Two parallel rods carry a skimming blade over a solder bath at up to 500 °C. They hinge on a common 6 mm pin in a moving block, in grooves 11 mm wide whose roof is 7 mm above the pin. The blade's holder butts against the rod ends 185 mm from the pin, each held by an M4 screw that enters 8.5 mm. Blade and holder weigh 0.35 kg. On the far side of the pin, 10 mm from it, a set screw bears down on each rod to set the blade's depth. An air cylinder next to the block should stay cool. It pushes with up to 100 N, which a jammed blade meets at its edge, 29.5 mm below the rods. 60 rods a year.

Heat decides the material. For 300 K between the ends, a 10 mm stainless rod leads 16 x 78.5e-6 x 300 / 0.185 = 2 W towards the cylinder; aluminium would lead ten times that. So it is bright 304 bar, sawn to length, and the drawn surface needs no turning.

The 10 mm diameter leaves 1 mm in the groove's width and 2 mm under its roof, so the rod can swing up. Weight gives about 0.42 N m at the pin, and a jammed blade 50 N x 29.5 mm = 1.5 N m more. The cross-hole lies near the neutral axis and leaves about 64 mm³ of section modulus: 30 MPa.

The rod is 200 mm long, so a 15 mm tail passes the pin and gives the set screw at 10 mm something to bear on. The cross-hole is 6.1 mm for a free hinge. The M4 thread is 11 mm deep, 2.5 mm more than the screw enters.

CAD program (build123d, mm):

```python
"""Wiper rod, standing on its blade end: the origin is the middle of that end, the pin's hole lies 185 above it, and +x is up in the machine."""

from build123d import *

UNDER = (0, 0, -1)
REAR = (0, 1, 0)
STANDING, HANGING = (Align.CENTER, Align.CENTER, Align.MIN), (Align.CENTER, Align.CENTER, Align.MAX)
CUT = Mode.SUBTRACT
PITCH = {3: 0.5, 4: 0.7, 5: 0.8, 6: 1, 8: 1.25, 10: 1.5, 12: 1.75, 16: 2}  # ISO 261, coarse
HINGE_PIN = (6, 50)
WIPER_SLIDE = (30, 50, 24)
WIPER_ROD = (10, 200)


def spots(side, level, pattern=((0, 0),), about=(0, 0)):
    """Places on a face that looks to that side; the pattern is in the two other axes, in the order x, y, z."""
    axis = [abs(v) for v in side].index(1)
    points = [[about[0] + u, about[1] + v] for u, v in pattern]
    return [Plane(p[:axis] + [level] + p[axis:], z_dir=side).location for p in points]


def bore(places, d, depth):
    with Locations(*places):
        Cylinder(d / 2, depth, align=HANGING, mode=CUT)


def tapped(places, m, depth, pitches=PITCH):
    """A blind thread, and the tap drill's two pitches beyond it."""
    bore(places, m, depth)
    bore(places, round(m - pitches[m], 1), depth + 2 * pitches[m])


with BuildPart() as rod:
    Cylinder(WIPER_ROD[0] / 2, WIPER_ROD[1], align=STANDING)
    tapped(spots(UNDER, 0), 4, 11)
    bore(spots(REAR, WIPER_ROD[0] / 2, about=(0, WIPER_ROD[1] - WIPER_SLIDE[0] / 2)), HINGE_PIN[0] + 0.1, WIPER_ROD[0])

result = rod.part
```
